- Output hub of a small robot joint: ties the flexible gear, the bearing's inner race and the output cup together. 600 a year.
- Datum: rear face of the crossed roller bearing, 25 × 41 × 8 mm; its inner race is 30.9 mm across.
- Behind: the gear's hub, 23 mm across, bears on the part at the datum; its diaphragm is 2.5 mm back. A 10.96 mm spigot reaches 2 mm forward.
- In front: a nut, M25 × 0.75, from 8 to 12.5 mm, clamps the race. The cup has a 23.8 mm recess whose floor is at 14 mm.
- Six M4 screws on a 17 mm circle and a 3 mm dowel on an 18.5 mm circle, midway between two screws, run through all three.
- A 10 mm cable liner is pressed in from 3 mm forward.
- Loads: 36 Nm peak torque, 15 Nm tilt.

The hub is a short sleeve with little metal between its screws and its thread: about 1.1 mm. That rules out a soft material, so it is stainless 303, turned with bearing seat and thread in one chucking so that both run true.

A flange 29 mm across and 1.5 mm thick backs the inner race without reaching the outer one, and stays 1 mm off the diaphragm. A 23.2 mm recess in it lets the gear's hub in to the datum. The seat is 25.01 mm, a light press, and stops 0.3 mm short of the bearing's front face, so the nut clamps the race and not the hub. A groove there gives the thread its run-out.

The front end, 23.76 mm, centres the cup and meets its floor at 14 mm. An 11 mm recess takes the spigot, and the 10 mm bore the liner.

Torque goes by friction: six class 12.9 screws at 6 kN give 6 × 6,000 × 0.15 × 0.0085 = 46 Nm, over the 36 Nm peak. The dowel keeps the three in register.

CAD program (build123d, mm):

```python
"""Small output hub. The datum, the bearing's rear face, is at z = 13; +z points forward."""

import math
from types import SimpleNamespace
from build123d import *

Z = Vector(0, 0, 1)
CUT = Mode.SUBTRACT
PITCH = {2: 0.4, 2.5: 0.45, 3: 0.5, 4: 0.7, 5: 0.8, 6: 1, 8: 1.25, 10: 1.5, 12: 1.75, 16: 2}
CLEAR = {2: 2.4, 2.5: 2.9, 3: 3.4, 4: 4.5, 5: 5.5, 6: 6.6, 8: 9, 10: 11, 12: 13.5}
LEAD_IN = 0.4
SLIP = 0.04
TIGHT = 0.02
BOARD_THICK = 1.6
BIG, SLIM = 42.5, 32.5  # radius of the large and the small joints
LARGE = SimpleNamespace(
    name="Large", skin=2 * BIG, band=33, out_edge=11.5, seat=75, collar=2, link_screw=(3, 8), link_angles=range(30, 360, 30), out_screws=6.8, in_screws=-17,
    gear=70, gear_pcd=62, gear_screw=(3, 40), gear_angles=range(15, 360, 30), spline=(-6, -13.5), cup=50.8, cup_floor=15.5, ratio=160, flex=(16, 32), clamp=(34, 1.4),
    roller=(35, 60, 10), seal=(40, 47, 4), spanner=(54.5, 2), nose=66, neck=58, floor=5, hub_screw=(5, 30), hub_pcd=24, hub_angles=range(0, 360, 45), pin=(27, 22.5), window=(14, 52),
    stator=(56, 31, 11, 17), seat_flange=3, brake=55, brake_long=10, brake_pcd=49, lead_pcd=48, board=58, board_screw=(2, 20), watts=100, rated=64, peak=120, speed=30)
SMALL = SimpleNamespace(
    name="Small", skin=2 * SLIM, band=26, out_edge=9.5, seat=55, collar=1.5, link_screw=(2.5, 6), link_angles=range(45, 360, 90), out_screws=5.4, in_screws=-13,
    gear=50, gear_pcd=44, gear_screw=(3, 30), gear_angles=range(22, 360, 45), spline=(-4.5, -10.5), cup=35.6, cup_floor=13, ratio=100, flex=(11, 23), clamp=(24.5, 1.2),
    roller=(25, 41, 8), seal=(30, 37, 4), spanner=(39.6, 1.5), nose=46, neck=40.5, floor=3, hub_screw=(4, 25), hub_pcd=17, hub_angles=range(0, 360, 60), pin=(18.5, 30), window=(7, 38),
    stator=(38, 24, 8, 12), seat_flange=2, brake=38, brake_long=8, brake_pcd=34, lead_pcd=32, board=44, board_screw=(2, 18), watts=45, rated=14, peak=36, speed=60)
BAND_WALL = 1.5
SLEEVE_PLAY = 1
SPLIT = 0.5
ROTOR_BEARING = (15, 21, 4)
CABLE_TUBE = (10, 8)
HUB_PIN = 3
HUB_FLANGE = 1.5
HUB_PILOT = 1
RELIEF = 1.2
NIP = 0.3
BRAKE_SEAT = 5
STANDOFF = 3
OUTPUT_DISC = (29.5, 1.2)
ENCODER_GAP = 1.3
LEAD_BUSH = (5.4, 7, 8)
LEAD_PLATE = (31, 1)
LEAD_GAP = 0.5
for a in (LARGE, SMALL):
    a.in_edge = a.out_edge - a.band
    a.grip = a.skin - 2 * BAND_WALL
    a.sunk = (a.grip - SLEEVE_PLAY) / 2 - 0.25  # radius at which the link screws' heads lie
    a.roller_end = a.cup_floor + a.roller[2]
    a.nose_end = a.roller_end + a.seal[2] + 0.5
    a.floor_under = a.nose_end + SPLIT
    a.floor_top = a.floor_under + a.floor
    a.hub_end = a.floor_under + HUB_PILOT
    a.boss_top = a.floor_top + HUB_PILOT
    a.wall = a.spline[1] - 2 - ROTOR_BEARING[2]
    a.motor_end = a.wall - 1 - a.stator[3]
    a.brake_face = a.motor_end - BRAKE_SEAT
    a.brake_end = a.brake_face - a.brake_long
    a.board_face = a.brake_end - STANDOFF
    a.board_back = a.board_face - BOARD_THICK
    a.tube_end = a.board_back - ENCODER_GAP - OUTPUT_DISC[1]
    a.guide_back = a.tube_end - LEAD_GAP - LEAD_PLATE[1]
    a.sleeve_start = a.tube_end + LEAD_BUSH[2] - 2


def sin(angle):
    return math.sin(math.radians(angle))


def cos(angle):
    return math.cos(math.radians(angle))


def polar(diameter, angle, z=0):
    return Vector(diameter / 2 * cos(angle), diameter / 2 * sin(angle), z)


def half_section(points):
    """The half section of a round piece about Z, from (diameter, z) corners."""
    with BuildSketch(Plane.XZ, mode=Mode.PRIVATE) as section:
        with BuildLine():
            Polyline(*[(d / 2, z) for d, z in points], close=True)
        make_face()
    return section.sketch


def hole(at, along, d, depth, **more):
    """A drilled hole. tap: full thread depth, d being the thread; sink: countersink diameter; bore: (diameter, depth) of a counterbore; ream: a fit."""
    return dict(at=Vector(at), along=Vector(along), d=d, depth=depth, **more)


def clearance(at, along, size, thick, **more):
    return hole(at, along, CLEAR[size], thick + 0.5, **more)


def drilling(h):
    """What a hole takes away."""
    core = h["d"] - h.get("pitch", PITCH.get(h["d"], 0)) if "tap" in h else h["d"]
    steps = [(0, -0.5)]
    if "bore" in h:
        steps += [(h["bore"][0], -0.5), h["bore"], (h["d"], h["bore"][1])]
    elif "sink" in h:
        steps += [(h["sink"], -0.5), (h["sink"], 0), (h["d"], (h["sink"] - h["d"]) / 2)]
    else:
        steps += [(h["d"], -0.5)]
    if h.get("tap", h["depth"]) < h["depth"]:
        steps += [(h["d"], h["tap"]), (core, h["tap"])]
    steps += [(steps[-1][0], h["depth"]), (0, h["depth"] + (0 if h.get("flat") else 0.3 * core))]
    return Plane(h["at"], z_dir=h["along"]) * Solid.revolve(half_section(steps).face(), 360, Axis.Z)


def drill(holes):
    if holes:
        add([drilling(h) for h in holes], mode=CUT)


def hub_circle(a, z):
    return [polar(a.hub_pcd, angle, z) for angle in a.hub_angles]


def hub_pin_hole(a, top, thick):
    """One dowel runs through cup, hub and flexspline."""
    return hole(polar(*a.pin, top), -Z, HUB_PIN, thick + 0.5, ream=True)


def output_hub_profile(a):
    """Its nut clamps the bearing's inner ring against the flange."""
    size, low, neck, (pilot, boss) = a.roller[0], a.cup_floor - HUB_FLANGE, a.roller_end - NIP, a.flex
    seat, core = size + TIGHT / 2, size - RELIEF - SLIP
    return [(boss + 0.2, low), (size + 4, low), (size + 4, a.cup_floor), (seat, a.cup_floor), (seat, neck), (core, neck), (core, neck + RELIEF), (size, neck + RELIEF), (size, a.nose_end - 0.6), (core, a.nose_end),
            (core, a.hub_end - LEAD_IN), (core - 2 * LEAD_IN, a.hub_end), (CABLE_TUBE[0], a.hub_end), (CABLE_TUBE[0], a.cup_floor + 2.5), (pilot, a.cup_floor + 2.5), (pilot, a.cup_floor), (boss + 0.2, a.cup_floor)]


def output_hub_holes(a):
    long = a.hub_end - a.cup_floor
    return [clearance(p, -Z, a.hub_screw[0], long) for p in hub_circle(a, a.hub_end)] + [hub_pin_hole(a, a.hub_end, long)]


profile = output_hub_profile(SMALL)
holes = output_hub_holes(SMALL)

with BuildPart() as piece:
    revolve(half_section(profile), Axis.Z)
    drill(holes)

result = piece.part
```
